A drone's flight controller has to be kept from the rotors' vibration, and this plate carries it, together with the 195 g computer, on four rubber balls. The balls button into 1.5 mm sheet with 7 mm necks at (±33, ±30) from the plate's centre, y forward. The controller takes M3 screws on a 30.5 mm square at the centre. The computer stands over it on M2.5 posts, 49 mm apart across and 58 mm along, centred at y = 10.3. A signal lead with its plug already on runs from the controller's left side down past (-36, 0), and must go in after the controller is mounted. Fixed 5 mm posts stand at (±45, ±48), and the plate must be free to sway between them. Landings reach 5 g. Ten a year.

Putting both boards on one plate is useful here: the computer's mass rides on the same dampers and lowers the frequency at which the controller can shake.

The plate is 1.5 mm phenolic laminate, the thickness the dampers' necks need, and it is routed. At 82 × 90 mm with 8 mm corners it holds all twelve fixing points and stays almost 6 mm from the fixed posts, which leaves room to sway.

The signal lead gets a notch instead of a hole. It is 14 mm wide, open at the left edge and 14 mm deep, so the lead is laid in from the side and its plug never has to pass through. A 20 mm hole opens the middle of the plate, and a 36 × 16 mm slot lies between the dampers at the front and at the back.

The model, in build123d:

```python
"""Damped plate."""

from build123d import *

M3_CLEAR = 3.4
M25_CLEAR = 2.9
CORNERS = [(-1, 1), (1, 1), (1, -1), (-1, -1)]
PLATE_T, PLATE_R = 1.5, 4
SIGNAL_HOLE = (-36, 0)
SIGNAL_NOTCH = 14  # width and depth; the signal lead is laid in from the side
DAMPER_GRID = (66, 60)
DAMPER_NECK = 7
DAMPED_PLATE = (82, 90)
DAMPED_WINDOW = 20
STACK_HOLES = 30.5  # standard square of flight and speed controllers
FC_SIDE = 36
COMPUTER_GRID = (49, 58)
COMPUTER_GRID_Y = 10.3


def grid(size, centre=(0, 0)):
    """The four corners of a rectangle: front left, front right, rear right, rear left."""
    return [(centre[0] + sx * size[0] / 2, centre[1] + sy * size[1] / 2) for sx, sy in CORNERS]


STACK = grid((STACK_HOLES, STACK_HOLES))
COMPUTER_HOLES = grid(COMPUTER_GRID, (0, COMPUTER_GRID_Y))

with BuildPart() as plate:
    with BuildSketch():
        RectangleRounded(*DAMPED_PLATE, 2 * PLATE_R)
        with Locations(*grid(DAMPER_GRID)):
            Circle(DAMPER_NECK / 2, mode=Mode.SUBTRACT)
        with Locations(*STACK):
            Circle(M3_CLEAR / 2, mode=Mode.SUBTRACT)
        with Locations(*COMPUTER_HOLES):
            Circle(M25_CLEAR / 2, mode=Mode.SUBTRACT)
        with Locations((-DAMPED_PLATE[0] / 2, SIGNAL_HOLE[1])):
            SlotOverall(2 * SIGNAL_NOTCH, SIGNAL_NOTCH, mode=Mode.SUBTRACT)
        with GridLocations(0, DAMPER_GRID[1] + 2, 1, 2):
            SlotOverall(FC_SIDE, DAMPED_WINDOW - 4, mode=Mode.SUBTRACT)
        Circle(DAMPED_WINDOW / 2, mode=Mode.SUBTRACT)
    extrude(amount=PLATE_T)

result = plate.part
```
